Please design the outer cap of a small diaphragm pump's head. Its job is to press a rubber valve sheet evenly and to stop the flaps when they open.

Measure from the head's centre. Four M3 screws on a 29 mm square hold the cap, 830 N each, and it rests there on plastic stops about 7 mm across. The rubber lies between them, from x = −22.6 to 21.1 and from y = −4.2 to 7, and pushes back with up to 100 N in all. It is squeezed by 0.5 mm, and the cap may not bend by more than a tenth of that.

The plastic plate underneath is an octagon: x = −23.5 to 23, 36.8 mm wide, narrowing to 16 mm at both ends. Don't stand out past it. The pump runs warm. Quantity: 3,000 a year.

Nothing in the brief calls for a pocket or a step: the cap needs one flat face, four holes and stiffness. So it is a flat blank, laser-cut from 5052-H32 sheet and tumbled, with no tool to pay for and no milling.

Thickness follows from the rubber's push. Taken as a beam 45.6 mm wide over the 29 mm between screws, 3 mm of aluminium has I = 45.6 × 3³/12 = 103 mm⁴. It bends by 100 × 29³/(48 × 70,000 × 103) = 0.007 mm, well under the 0.05 mm allowed. The metal also spreads the screws' force over the plastic stops.

The outline is an octagon from x = −22.8 to 22.8, 36.8 mm wide with 16 mm ends and R3 corners. It stays inside the plate below at both ends. The holes are symmetric, so the cap can also be screwed on turned by 180°. With ends at −23 and 22, a turned cap ends at x = −22, 0.6 mm short of the rubber, whose edge is left unpressed and may leak. So both ends lie 22.8 mm from the centre: either way round, that covers the rubber and stays inside the plate. The screw holes are 3.4 mm.

The model, in build123d:

```python
"""Pump head."""

from build123d import *

M2, M2_5, M3, M4, M6 = (2, 0.4), (2.5, 0.45), (3, 0.5), (4, 0.7), (6, 1)
CLEAR = {M2: 2.2, M2_5: 2.7, M3: 3.4, M4: 4.5, M6: 6.5}
CASE_H = 37
HEAD_SCREW_SQUARE = 29
HEAD_X, HEAD_W, HEAD_END_W, HEAD_T, HEAD_R = (-22.8, 22.8), CASE_H - 0.2, 16, 3, 3  # both ends alike, so that the head covers the rubber either way round
CUT = Mode.SUBTRACT


def square(side):
    """The corners of a centred square."""
    return [(x * side / 2, y * side / 2) for x, y in ((1, 1), (-1, 1), (-1, -1), (1, -1))]


def head_outline(ends):
    """The octagon of valve plate and head."""
    half = [(ends[1], HEAD_END_W / 2), (HEAD_W / 2, HEAD_W / 2), (-HEAD_W / 2, HEAD_W / 2), (ends[0], HEAD_END_W / 2)]
    with BuildSketch(mode=Mode.PRIVATE) as outline:
        Polygon(*half, *[(x, -y) for x, y in half[::-1]], align=None)
        fillet(outline.vertices(), HEAD_R)
    return outline.sketch


def pump_head_outline():
    with BuildSketch(mode=Mode.PRIVATE) as outline:
        add(head_outline(HEAD_X))
        with Locations(*square(HEAD_SCREW_SQUARE)):
            Circle(CLEAR[M3] / 2, mode=CUT)
    return outline.sketch


with BuildPart() as head:
    extrude(pump_head_outline(), HEAD_T)

result = head.part
```
